On a small ball screw a lock nut clamps the inner rings of two 4 x 11 x 4 mm bearings, but it can't reach them without rubbing on the bearing housing. Something has to fill the space between. Along the 4 mm journal, from the face of the body that holds the bearings, the outer inner ring ends at 2 mm, the housing's outside at 6.3 mm and the journal at 12 mm. The housing's hole is 8.5 mm wide. The nut has a nose 5.5 mm across and 3 mm long, then a body 11 mm across and 5 mm thick. The part turns with the screw and carries up to 280 N when the motor stalls. Two per machine, so 120 a year.

The nut's wide body has to clear the housing: 2 mm to the ring, the collar's length and the 3 mm nose must together exceed 6.3 mm. That asks for more than 1.3 mm. I take 2 mm, which leaves a 0.7 mm gap and ends the 8 mm nut flush with the journal, so all of its thread is used.

The outside is 5.5 mm, the same as the nut's nose; it presses on the inner ring only and stays 1.5 mm clear of the housing's hole all round. The bore is 4.1 mm, so it slides over the journal.

It is a plain sleeve turned from stainless 303 bar and passivated, with both ends faced parallel so that the nut doesn't bend the screw. The ring's area is 10.6 mm², so a stall gives 280 / 10.6 = 26 MPa.

The model, in FreeCAD:

```python
"""Tilt collar. z = 0 is its end on the inner ring, 2 mm out from the face of the body that holds the bearings; z runs toward the nut."""

import FreeCAD as App
import Part
from FreeCAD import Vector

COLLAR_D = 5.5
COLLAR_BORE = 4.1
TILT_COLLAR_L = 2


collar = Part.makeCylinder(COLLAR_D / 2, TILT_COLLAR_L)
collar = collar.cut(Part.makeCylinder(COLLAR_BORE / 2, TILT_COLLAR_L))

result = collar
Part.show(result)
```
